Each axle module of a light vehicle hangs on eight M12 bolts that pass right through hollow steel members, 50 mm deep in the bolt's direction and with 3 mm walls. Every bolt is tightened to 20 kN, its head is 18 mm across flats, and the nearest bolts stand 40 mm apart. Design what keeps the member from being squeezed flat and the clamp force from fading; 1,600 are used a year.

Two 3 mm walls with nothing between them would dish under 20 kN, and the bolt would lose its tension. A tube round the bolt carries the force straight from one face to the other.

Its bore is 13 mm, 1 mm over the bolt. Its outside is 18 mm, as wide as the bolt head's flats, so the head bears on the tube and not on the thin wall. That leaves a 2.5 mm wall and 122 mm² of section: 20,000 / 122 = 164 MPa, under the 235 MPa yield of S235. The margin isn't large, so the tightening torque has to be kept to.

The length equals the member's 50 mm, and the ends are welded and dressed flush. Neighbouring tubes at 40 mm pitch keep 22 mm between them for the weld. At 1,600 a year, sawing stock tube is all the work that this part should need.

The part in build123d (millimetres):

```python
"""Axle crush tube."""

from build123d import *

CRUSH_TUBE = {8: (12, 1.5), 12: (18, 2.5)}  # welded in and dressed flush where a bolt of that thread passes through a hollow section
POST = 50


def outline(points, plane=Plane.XY):
    """A closed sketch through the points; a third number rounds that corner."""
    with BuildSketch(plane) as sketch:
        Polygon(*[p[:2] for p in points], align=None)
        for x, y, radius in (p for p in points if len(p) > 2):
            fillet(sketch.vertices().sort_by_distance((x, y, 0))[0], radius)
    return sketch.sketch


def spin(profile, mode=Mode.ADD):
    """Revolves a profile of (radius, z) about z."""
    revolve(outline(profile, Plane.XZ), Axis.Z, mode=mode)


def ring(bore, outside, z0, z1):
    spin([(bore / 2, z0), (outside / 2, z0), (outside / 2, z1), (bore / 2, z1)])


def about(size, middle=0):
    return middle - size / 2, middle + size / 2


def crush_tube(d, long):
    outside, wall = CRUSH_TUBE[d]
    ring(outside - 2 * wall, outside, *about(long))


with BuildPart() as tube:
    crush_tube(12, POST)

result = tube.part
```
